- Keeps two steel side plates of a track unit parallel while a screw clamps them.
- The plates' inner faces stand 45 mm apart. One M10 screw passes through each spacer and through 11 mm holes in both plates.
- Screw tension: 25 kN. The plates are S235.
- A guide strip and the belt's lugs lie nearby; nothing may extend more than 13 mm from the screw's axis.
- Constant wet soil and grit, with no access for repainting.
- Ten in each machine, 200 a year.

This is a plain sleeve in compression. Its length is the plates' distance, 45 mm, and its bore the screw's clearance, 11 mm. Only the outside diameter and the material are open.

At 20 mm outside, with 0.5 mm chamfers, each end bears on π/4 x (19² - 11²) = 188 mm². The 25 kN then press with 133 N/mm², which both sleeve and plate stand. A 16 mm sleeve would have 82 mm² and press with 306, above the plate's yield; it would sink in and the screw would lose its tension.

It is turned from 304 stainless bar: drilled, chamfered and faced to length. A coating on the end faces would creep under the screw and let it loosen, and bare carbon steel would rust in the soil.

The model, in OpenSCAD:

```openscad
// Track spacer.

$fn = 96;

CLEAR_10 = 11;
LEAD_IN = 0.5;
PLATE_U = 22.5;
SPACER_D = 20;

// A profile that is the same at both ends, from its upper half.
function both_ends(half) =
    concat(half, [for (i = [len(half) - 1 : -1 : 0]) [half[i][0], -half[i][1]]]);

// Revolves (r, z) points about Z.
module turn(profile) {
    rotate_extrude() polygon(profile);
}

r = SPACER_D / 2;
c = LEAD_IN;

turn(both_ends([[r, PLATE_U - c], [r - c, PLATE_U], [CLEAR_10 / 2, PLATE_U]]));
```
